Design the spacer that holds a glass board off the wall, four to a board, 80,000 a year.

Datum: the rear face of a plastic sleeve's flange, where this part stops the panel.

Toward the room:
- The sleeve has a 25 mm flange and an 11.9 mm bore, 5.2 mm deep, with a 0.5 mm chamfer at its mouth. It is to be pressed onto this part.
- The glass hangs on the sleeve, up to 5.2 mm from the datum, with 66 N.

Toward the wall:
- An M10 x 1.5 stud enters from the front by hand and reaches 11.5 mm past the datum.
- A 4.2 mm wall screw with a head 8 mm across and 3.5 mm high fixes this part. It goes in from the front and must stay 1 mm or more clear of the stud.
- A 1 mm washer lies against the wall. The wall must be 15 to 30 mm behind the panel, whose rear face is 1.2 mm in front of the datum.
- The screw's hole in the wall may be 1.5 mm off. The glass has 1.5 mm of room round each sleeve for this, so this part may sit off with its screw.

Indoors, wiped with wet cloths.

Stud and wall screw share one axis, so a single bore serves both. The 8 mm head drops through the M10 thread's 8.5 mm core and lands on a flat 2 mm floor. I turn the part from stainless 303 bar.

The length adds up behind the datum: 11.5 mm of stud, 4 mm clear, 3.5 mm of head and 2 mm of floor make 21 mm. The wall gap is then 1.2 + 21 + 1 = 23.2 mm. Full thread runs 12 mm deep, and the tap has another 4.5 mm for its lead.

The 12 mm spigot takes the sleeve with 0.1 mm of interference. Its plain 10.3 mm bore guides the stud to the thread. That leaves a 0.85 mm wall, which is ample: 66 × 5.2/78 mm³ = 4.4 MPa at the root, which has a 0.5 mm radius.

The floor's hole is 5 mm, which gives the screw's shank 0.4 mm each way. Its head has 0.25 mm in the bore. That is too little to take up a wall hole 1.5 mm off, but it need not: the part moves with its screw, and the room round the sleeve takes up the error.

The part in FreeCAD (millimetres):

```python
"""Barrel."""

import FreeCAD as App
import Part
from FreeCAD import Vector

EDGE = 0.3  # chamfer on machined edges
THREAD, PITCH = 10, 1.5  # ISO metric M10
FLANGE_T = 1.2
COLLAR_L = 4
BARREL_D, BARREL_L, BARREL_FLOOR = 25, 21, 2
SPIGOT_D, SPIGOT_L, SPIGOT_ROOT = 12, FLANGE_T + COLLAR_L, 0.5  # carries the sleeve, on which the panel hangs before it is capped
MOUTH_D, MOUTH_EDGE = 10.3, 0.2  # the spigot's plain bore guides the stud into the thread
TAP_DRILL, SCREW_HOLE = THREAD - PITCH, 5
FULL_THREAD = 12  # below the spigot
TAP_DEPTH = FULL_THREAD + 3 * PITCH  # with the tap's lead

barrel = Part.makeCylinder(BARREL_D / 2, BARREL_L, Vector(0, 0, -BARREL_L))
barrel = barrel.makeChamfer(EDGE, [e for e in barrel.Edges if e.isClosed()])
spigot = Part.makeCylinder(SPIGOT_D / 2, SPIGOT_L)
spigot = spigot.makeChamfer(EDGE, [e for e in spigot.Edges if e.isClosed() and e.Curve.Center.z > SPIGOT_L / 2])
barrel = barrel.fuse(spigot)
root = [
    e for e in barrel.Edges
    if e.isClosed() and abs(e.Curve.Center.z) < 1e-4 and abs(e.Curve.Radius - SPIGOT_D / 2) < 1e-4
]
barrel = barrel.makeFillet(SPIGOT_ROOT, root)

barrel = barrel.cut(Part.makeCylinder(MOUTH_D / 2, SPIGOT_L))
barrel = barrel.cut(Part.makeCone(MOUTH_D / 2, MOUTH_D / 2 + MOUTH_EDGE, MOUTH_EDGE, Vector(0, 0, SPIGOT_L - MOUTH_EDGE)))
for diameter, depth in (
    (THREAD, TAP_DEPTH),
    (TAP_DRILL, BARREL_L - BARREL_FLOOR),
    (SCREW_HOLE, BARREL_L),
):
    barrel = barrel.cut(Part.makeCylinder(diameter / 2, depth, Vector(0, 0, -depth)))

result = barrel
Part.show(result)
```
